An air cylinder's oval piston needs a sliding seal for each of its two chambers. This part seals one chamber; a second one faces the other way.

- Bore: two half circles of 14 mm radius, centres 23 mm apart, joined by straights.
- Groove floor: the same centres, 10 mm radius. It is 4.5 mm long.
- On the low-pressure side, a metal wall of 13.7 mm radius supports the seal.
- On the chamber side, a flange of 13.2 mm radius, over which the seal must be fitted by hand.
- Pressure 1 to 10 bar, peaks near 15; speed up to 1,000 mm/s.
- Greased once, filtered air, -20 to 80 °C.
- 4,000 a year are needed.

At 1 bar the seal must close without much friction, and at 10 bar it must press harder by itself. A U-shaped section with its lips towards the chamber does both. Free, each lip stands 0.4 mm past its wall, and air between the lips spreads them further.

The heel is 1.8 mm thick and lies on the metal wall. It stops 0.2 mm short of the bore, so only the lip rubs. Of its 3.8 mm height, 3.7 mm has metal behind it, which leaves little rubber free to be pushed into the gap. At 4 mm long the seal has 0.5 mm to spare in its groove.

Nitrile rubber suits greased air and the stretch of fitting: the lip's inner edge grows from about 106 to 129 mm round the flange, some 21%. The oval ring is compression moulded. The mould parts on the end faces of the lips, beside the sliding edge, so the flash there must be trimmed clean.

The model, in FreeCAD:

```python
"""Piston seal. An oval U-cup: its heel lies on the groove's metal wall, its lips face the chamber."""

import FreeCAD as App
import Part
from FreeCAD import Vector

BORE_W, BORE_H = 51, 28  # oval with the area of a 40 circle, drawn to +0.1/0 and Ra 0.4
BORE_R = BORE_H / 2
OVAL_SPAN = BORE_W - BORE_H  # between the oval's two arc centres
SEAL_SEAT_R = 10
SEAL_L, SEAL_HEEL_L, SEAL_HEEL_GAP, LIP_T, LIP_SQUEEZE = 4, 1.8, 0.2, 1, 0.4


def section(points):
    """A half section from (radius, height) corners, to revolve about Z."""
    corners = [Vector(r, 0, z) for r, z in points]
    return Part.Face(Part.makePolygon(corners + corners[:1]))


def oval_ring(half):
    """A half section carried round the oval: two half turns and two straights."""
    origin, axis = Vector(0, 0, 0), Vector(0, 0, 1)
    centre = Vector(OVAL_SPAN / 2, 0, 0)
    start = half.rotated(origin, axis, -90).translated(centre)
    bend = start.revolve(centre, axis, 180)
    straight = start.extrude(Vector(-OVAL_SPAN, 0, 0))
    return bend.multiFuse([
        straight, bend.rotated(origin, axis, 180), straight.rotated(origin, axis, 180)]).removeSplitter()


inner, outer, middle = SEAL_SEAT_R - LIP_SQUEEZE, BORE_R + LIP_SQUEEZE, (SEAL_SEAT_R + BORE_R) / 2
seal = oval_ring(section([
    (SEAL_SEAT_R, 0), (BORE_R - SEAL_HEEL_GAP, 0), (BORE_R - SEAL_HEEL_GAP, SEAL_HEEL_L),
    (outer, SEAL_L), (outer - LIP_T, SEAL_L), (middle + LIP_T / 2, SEAL_HEEL_L),
    (middle - LIP_T / 2, SEAL_HEEL_L), (inner + LIP_T, SEAL_L), (inner, SEAL_L), (SEAL_SEAT_R, SEAL_HEEL_L)]))

result = seal
Part.show(result)
```
